- Joins a hanger rail to the bracket that carries it, one at each rail end.
- Datum: the rail's end face and axis.
- Rail: steel tube, 22.2 mm outside with a thin powder coat, 20.8 mm bore, sawn end.
- Bracket: a chromed 19 mm tube stub on the same axis, bore 15 mm. It reaches 24 mm into the rail; its bend starts 14.5 mm outside.
- Load: up to 143 N downward.
- It is pressed into the rail at the factory and must stay there. The customer pushes the stub in by hand.
- The rail may shift endways by no more than about 0.5 mm at each end.
- No bare metal may rub on the chrome, and the sawn end must be covered.
- Black; 6,000 a year.

Between stub and rail there is only 0.9 mm all round, so the part is a thin sleeve, moulded in polypropylene with a 0.7 mm wall. It tapers, and so grips each tube in one short place. At its root it is 0.1 mm tight in the rail; at its tip it is 0.1 mm tight on the stub. The customer therefore feels resistance only at the end of the push.

A low bead in the mouth, with 0.2 mm of play, carries the rail on the stub, and the tip bears on the stub again some 24 mm further in. A ring at the tip stops the stub 24.5 mm deep, which gives the 0.5 mm of end play. Outside, a 3 mm flange and a skirt, 27 mm across, cover the sawn end and the first 9 mm of rail. The bead is low enough to strip off the mould's core.

One weak spot is left: the sleeve's 0.7 mm wall meets the flange in a sharp inside corner, where pressing in and the rail's load could start a crack. This corner must get a 0.3 mm radius, which clears the 0.4 mm chamfer inside the rail's end.

CAD program (FreeCAD, mm):

```python
"""Collar. A bush for the rail's end, which lies on z = 0 under the skirt. The bead in its mouth bears on the bracket's stub.
Its tapered sleeve is tight in the rail at the root and on the stub at the tip, where a ring stops the stub."""

from math import radians, tan
import FreeCAD as App
import Part
from FreeCAD import Vector

TUBE_D = 19
BRACKET_WALL = 2
BRACKET_BORE = TUBE_D - 2 * BRACKET_WALL
DRAFT, ROOT_R = 1, 0.5  # draft in degrees; radius of the corners at the mouth, tip and stop
GRIP = 0.1  # by which plastic seats are tight, on the diameter
STUB_X = 162  # the stub's end inside the rail
RAIL_D, RAIL_L = 22.2, 372
RAIL_WALL = 0.7  # 7/8 inch furniture tube of 22 gauge
COLLAR_D, COLLAR_L = 27, 12
COLLAR_FLANGE, SKIRT_WALL, COLLAR_LAND, STOP_T = 3, 1.6, 2, 1.2
SLEEVE_WALL, BEAD_PLAY, END_PLAY = 0.7, 0.2, 0.5
STOP_Z = STUB_X - END_PLAY - RAIL_L / 2

root_r, grip_r, bead_r = (RAIL_D + GRIP) / 2 - RAIL_WALL, (TUBE_D - GRIP) / 2, (TUBE_D + BEAD_PLAY) / 2
rim_z, tip_z, lean = COLLAR_FLANGE - COLLAR_L, STOP_Z - STOP_T, COLLAR_L * tan(radians(DRAFT))
skirt_r, ring_r = COLLAR_D / 2 - SKIRT_WALL, BRACKET_BORE / 2

points = [
    (bead_r + lean / 2, COLLAR_FLANGE), (bead_r, COLLAR_FLANGE - COLLAR_LAND),  # bead
    (root_r - SLEEVE_WALL, 0), (grip_r, STOP_Z + COLLAR_LAND), (grip_r, STOP_Z),  # seat of the stub
    (ring_r + lean, STOP_Z), (ring_r, tip_z),  # stop ring
    (grip_r + SLEEVE_WALL, tip_z), (root_r, -COLLAR_LAND), (root_r, 0),  # seat of the rail
    (skirt_r - lean, 0), (skirt_r, rim_z), (COLLAR_D / 2 - lean, rim_z),  # skirt
    (COLLAR_D / 2, COLLAR_FLANGE),
]
profile = Part.Face(Part.makePolygon([Vector(r, 0, z) for r, z in [*points, points[0]]]))
collar = profile.revolve(Vector(0, 0, 0), Vector(0, 0, 1), 360)

circles = [e for e in collar.Edges if isinstance(e.Curve, Part.Circle)]
mouth = [e for e in circles if e.Curve.Center.z > COLLAR_FLANGE - 0.1]
# the sleeve's outer corner at the tip and its inner corner at the stop
tip_corners = [e for e in circles if e.Curve.Center.z < STOP_Z + 0.1 and e.Curve.Radius > grip_r - 0.1]
collar = collar.makeFillet(ROOT_R, mouth + tip_corners)

result = collar
Part.show(result)
```
